The wrist joints of a robot need a lid over their drive electronics. Measure from the crossing of the joint's axis and its side port's axis. The Ø77 housing ends in a plane that crosses the joint's axis at 23.5 mm and climbs 25° toward the port, and the gasket on it must end up 2 mm thick. Inside, three M3-threaded columns stop at 45.6 mm, 30 mm from the axis, at 60°, 180° and 300° from the port. Wiring reaches 45 mm high. Expect knocks and splashes (IP54), and a fitter who opens it with one small driver at 0.4 N m. With three on each robot, that makes 12,000 a year.

Because the rim slopes, this lid is a lopsided cup: its rim lies about 5.5 mm up on the side away from the port and 43 mm up over the port. That shape is moulded in one piece in PC-ABS, with a 1.8 mm wall and 2.5° of draft along the joint's axis, which the tall side needs to leave the mould.

Three bosses with 2.2 mm floors rest on the columns. The columns stop the lid at the right height, so the gasket ends at 2 mm however hard the screws are turned. The heads lie in tapered recesses reached from above. Splashes collect there, over 3.4 mm holes that lead inside, so the screws must be M3x6 sealing screws, with a seal under the head.

The top is 54 mm up on the axis, tilts 3° and has an 8 mm round at its edge; its underside clears the wiring by about 7 mm there. A Ø81 bead hides the gasket and stops 0.7 mm short of the housing, so plastic never touches metal at the rim. The tall side carries two panels raised 0.7 mm.

CAD program (FreeCAD, mm):

```python
"""Small cap."""

import math

import FreeCAD as App
import Part
from FreeCAD import Vector

CLEAR = {2: 2.4, 3: 3.4, 4: 4.5, 5: 5.5, 6: 6.6}

r, rim, rim_slope = 38.5, 23.5, 25
cap_top, cap_slope, cap_round, cap_wall, bead = 54, 3, 8, 1.8, 2
post_at, posts = 30, (60, 180, 300)
# motor and shaft
deck = -4.5

CAP_DRAFT, CAP_FLOOR, BEAD_HIGH, PANEL_WIDE, PANEL_TURN, PANEL_TOP = 2.5, 2.2, 3, 17, 33, 32
CAP_GAP, CAP_SKIRT = 0.7, 0.5  # the cap's bead stands so far off the rim, and so far out from the gasket
GASKET_FITTED = 2
STANDOFFS, BOARD, COVER = (25, 12, 10), 1.6, 1.52
BOARD_AT = STANDOFFS[0]
COVER_AT = BOARD_AT + BOARD + STANDOFFS[1]
CAP_SEAT = COVER_AT + COVER + STANDOFFS[2]


def polar(radius, turn, z=0):
    return Vector(radius * math.cos(math.radians(turn)), radius * math.sin(math.radians(turn)), z)


def unified(shape):
    """The shape with its split faces joined, also across a seam."""
    unify = Part.ShapeUpgrade.UnifySameDomain(shape)
    unify.build()
    return unify.shape()


def slanted(height, slope, offset=0):
    """A plane through the axis at that height, rising toward the side port."""
    plane = App.Placement(Vector(0, 0, height), App.Rotation(Vector(0, 1, 0), -slope))
    return plane * App.Placement(Vector(0, 0, offset), App.Rotation())


def half_space(plane, above=False):
    """A large block on one side of a plane."""
    block = Part.makeBox(200, 200, 100, Vector(-100, -100, 0 if above else -100))
    return block.transformed(plane.toMatrix())


def slot(wide, turn, z):
    """The outline of a screw boss, running outward from its screw."""
    a, b, h = post_at, post_at + 12, wide / 2
    outline = Part.Wire([
        Part.LineSegment(Vector(a, -h, z), Vector(b, -h, z)).toShape(),
        Part.Arc(Vector(b, -h, z), Vector(b + h, 0, z), Vector(b, h, z)).toShape(),
        Part.LineSegment(Vector(b, h, z), Vector(a, h, z)).toShape(),
        Part.Arc(Vector(a, h, z), Vector(a - h, 0, z), Vector(a, -h, z)).toShape(),
    ])
    return outline.rotated(Vector(0, 0, 0), Vector(0, 0, 1), turn)


def cap_dome(less=0):
    """A cap's rounded body, carried on below its rim."""
    lean = math.tan(math.radians(CAP_DRAFT))
    low, high, radius = rim - 40, cap_top + 10, r + 0.3 - less
    dome = Part.makeCone(radius + (rim - low) * lean, radius - (high - rim) * lean, high - low,
                         Vector(r * math.tan(math.radians(rim_slope)) * lean, 0, low))
    dome = dome.common(half_space(slanted(cap_top - less, cap_slope)))
    top_edges = [e for e in dome.Edges if isinstance(e.Curve, Part.Ellipse)]
    return dome.makeFillet(cap_round - less, top_edges)


def cap_room():
    """The inside of a cap with the gasket's rebate, less its screw bosses."""
    seat = deck + CAP_SEAT
    room = cap_dome(cap_wall)
    for turn in posts:
        boss = Part.makeLoft([slot(10, turn, seat), slot(11.4, turn, seat + 20)], True, True)
        room = room.cut(boss)
    room = unified(room)
    rebate = Part.makeCylinder(r + CAP_SKIRT, cap_top - (rim - 40), Vector(0, 0, rim - 40))
    rebate = rebate.common(half_space(slanted(rim, rim_slope, GASKET_FITTED)))
    return unified(room.fuse(rebate))


def cap_body():
    """The outside of a cap, with its screw recesses."""
    part = cap_dome()

    # two raised panels on the tall side
    panel_dome = cap_dome(-0.7)
    low_half = (PANEL_WIDE + 2) / 2
    top_half = low_half - PANEL_TOP / math.tan(math.radians(88))
    for turn in (180 - PANEL_TURN, 180 + PANEL_TURN):
        outline = Part.makePolygon([
            Vector(r - 6, -low_half, 0),
            Vector(r - 6, low_half, 0),
            Vector(r - 6, top_half, PANEL_TOP),
            Vector(r - 6, -top_half, PANEL_TOP),
            Vector(r - 6, -low_half, 0),
        ])
        panel = Part.Face(outline).extrude(Vector(12, 0, 0))
        panel = panel.rotated(Vector(0, 0, 0), Vector(0, 0, 1), turn)
        part = part.fuse(panel.common(panel_dome))

    # the bead along the rim
    slope_cos = math.cos(math.radians(rim_slope))
    sections = []
    for rise, radius in ((0, r + bead), (BEAD_HIGH - 1, r + bead - 0.1), (BEAD_HIGH + 0.5, r - 0.5)):
        ellipse = Part.Wire([Part.Ellipse(Vector(0, 0, 0), radius / slope_cos, radius).toShape()])
        plane = slanted(rim + rise + CAP_GAP / slope_cos, rim_slope)
        sections.append(ellipse.transformed(plane.toMatrix()))
    part = part.fuse(Part.makeLoft(sections, True, True)).removeSplitter()
    part = part.common(half_space(slanted(rim, rim_slope, CAP_GAP), above=True))

    for turn in posts:
        floor = polar(post_at, turn, deck + CAP_SEAT + CAP_FLOOR)
        part = part.cut(Part.makeCone(3.3, 4, 20, floor))
        part = part.cut(Part.makeCylinder(CLEAR[3] / 2, CAP_FLOOR, floor - Vector(0, 0, CAP_FLOOR)))
    return part


result = unified(cap_body().cut(cap_room()))
Part.show(result)
```
